The outlet valve of our heart simulator sits in a round housing made of two halves. This job is the upstream half, which carries the valve. Datum: the plane where the halves meet, with z pointing upstream.

- **Pipe:** a soft pipe of 28 mm bore slips over this half from z = 56 down to z = 36, with a 12 mm clamp centred at z = 46.
- **Valve:** its soft flange, 51 mm across, needs a seat at z = 4. It is pulled over a ring 26 mm outside and 22 mm in the bore, with three 2 x 2 mm posts 120° apart that reach 16.3 mm past the seat, toward -z. Between posts the ring's edge falls away at 45°.
- **Other half:** 54 mm across, with a spigot of 50.8 mm that comes 2 mm into this half and squeezes the flange.

Pressure is 0.25 bar; shut, the valve loads the ring with about 9.5 N. Five a year.

Ring, posts, seat and neck must line up, so they are one piece. The crown with its slanting scallops would be slow to mill, and at five a year resin printing makes it with the housing, tight and smooth. It is printed neck upward. The seat then faces down, a flat roof 12.5 mm wide between ring and rim, and needs supports. The flange seals there, so their marks must be rubbed flat before the valve goes on.

The outside is half a sphere of 54 mm with a 3 mm wall. It runs with a 9 mm blend into a neck 28.6 mm across, which stretches the 28 mm pipe by 0.6 mm. The neck ends at z = 56 with a 1 mm chamfer to lead the pipe on. Its 22 mm bore matches the ring.

The recess is 51 mm across and 4 mm deep. It centres flange and spigot, and leaves a rim of 1.2 to 1.5 mm, the thinnest place. There 0.25 bar gives only 0.025 x 25.5 / 1.2 = 0.5 MPa, but the halves should be joined without force. The seat behind it is 3 mm thick. The posts broaden toward the ring as the scallops fall away, so they are stiffest at the root.

CAD program (build123d, mm):

```python
"""Bulb seat half."""

import math
from build123d import *

LEAFLET = 0.7
CUSP_D = 26
CUSP_L = 14
CUSP_LIP = 3
CUSP_GAP = 0.3
CUSP_TURNS = (0, 120, 240)
CROWN_BORE, CROWN_POST_W = 22, 2  # the stent inside the aortic valve
NECK_D, NECK_BORE, NECK_L = 28, 22, 56
BULB_D = 54
BULB_WALL = 3
BULB_LAP = 4
BARB_GRIP = 0.6
ABOVE = (Align.CENTER, Align.CENTER, Align.MIN)
X = Vector(1, 0, 0)
Z = Vector(0, 0, 1)


def sin(degrees):
    return math.sin(math.radians(degrees))


def cos(degrees):
    return math.cos(math.radians(degrees))


def polar(r, degrees, z=0):
    return Vector(r * cos(degrees), r * sin(degrees), z)


def at(origin, z_dir=Z, x_dir=None):
    """A place whose z points along z_dir."""
    return Location(Plane(origin=origin, z_dir=z_dir) if x_dir is None else Plane(origin, x_dir, z_dir))


def ring(outside, bore, plane=Plane.XY):
    with BuildSketch(plane) as section:
        Circle(outside / 2)
        Circle(bore / 2, mode=Mode.SUBTRACT)
    return section.sketch


def third(inset, z=0):
    """A third of the plane at z, about +x, with both its edges set in."""
    tip = inset / sin(60)
    with BuildSketch(Plane.XY.offset(z)) as sector:
        Polygon((tip, 0), *[polar(2 * CUSP_D, turn) + X * tip for turn in (-60, 60)], align=None)
    return sector.sketch


def cusp_form(wall):
    """A tube that is pinched to three upright slits, each of which ends short of a post in its rim; widened by wall."""
    lip = third(CUSP_GAP / 2 + 1.2 * wall, CUSP_L)
    with BuildPart() as form:
        Cylinder(CUSP_D / 2 + wall, CUSP_L + CUSP_LIP, align=ABOVE)
        for turn in CUSP_TURNS:
            valley, slope = lip.rotate(Axis.Z, turn), polar(CUSP_D / 2 + 1, turn, -CUSP_L)
            extrude(valley, CUSP_LIP, dir=Z, mode=Mode.SUBTRACT)
            extrude(valley, slope.length, dir=slope, mode=Mode.SUBTRACT)
        extrude(ring(2 * CUSP_D, CROWN_BORE - 2 * LEAFLET, Plane.XY.offset(CUSP_L)), CUSP_LIP, mode=Mode.SUBTRACT)
        with BuildSketch():
            with PolarLocations(CUSP_D / 2, len(CUSP_TURNS), 60):
                Rectangle(CUSP_D / 2, CROWN_POST_W + 2 * wall)
            add(ring(CUSP_D + 2 * wall, CROWN_BORE - 2 * wall), mode=Mode.INTERSECT)
        extrude(amount=CUSP_L + CUSP_LIP - LEAFLET + wall)
    return form.part


def valve_crown():
    """The stent of the aortic valve: a scalloped ring that rises to three posts."""
    with BuildPart() as crown:
        add(cusp_form(0))
        Cylinder(CROWN_BORE / 2, CUSP_L + CUSP_LIP, align=ABOVE, mode=Mode.SUBTRACT)
    return crown.part


def bulb_half(bore, length):
    """A half of the valve bulb, from its equator up to the end of its neck."""
    with BuildPart() as half:
        for ball, neck, blend, mode in ((BULB_D, NECK_D + BARB_GRIP, 9, Mode.ADD), (BULB_D - 2 * BULB_WALL, bore, 12, Mode.SUBTRACT)):
            with BuildSketch(Plane.XZ) as section:
                Circle(ball / 2)
                Rectangle(neck, 2 * length)
                Rectangle(BULB_D, length, align=(Align.MIN, Align.MIN), mode=Mode.INTERSECT)
                fillet([v for v in section.vertices() if abs(v.X - neck / 2) < 0.01 and v.Y < BULB_D / 2], blend)
            revolve(axis=Axis.Z, mode=mode)
        chamfer(half.edges().group_by(Axis.Z)[-1].sort_by(SortBy.RADIUS)[-1], 1)
    return half.part


with BuildPart() as half:
    add(bulb_half(NECK_BORE, NECK_L))
    with Locations((0, 0, BULB_LAP)):
        Cylinder(BULB_D / 2 - 1.5, BULB_WALL, align=ABOVE)  # the valve's seat
    Cylinder(BULB_D / 2 - 1.5, BULB_LAP, align=ABOVE, mode=Mode.SUBTRACT)
    Cylinder(CROWN_BORE / 2, BULB_LAP + BULB_WALL, align=ABOVE, mode=Mode.SUBTRACT)
    with Locations(at((0, 0, BULB_LAP), -Z, X)):
        add(valve_crown())

result = half.part
```
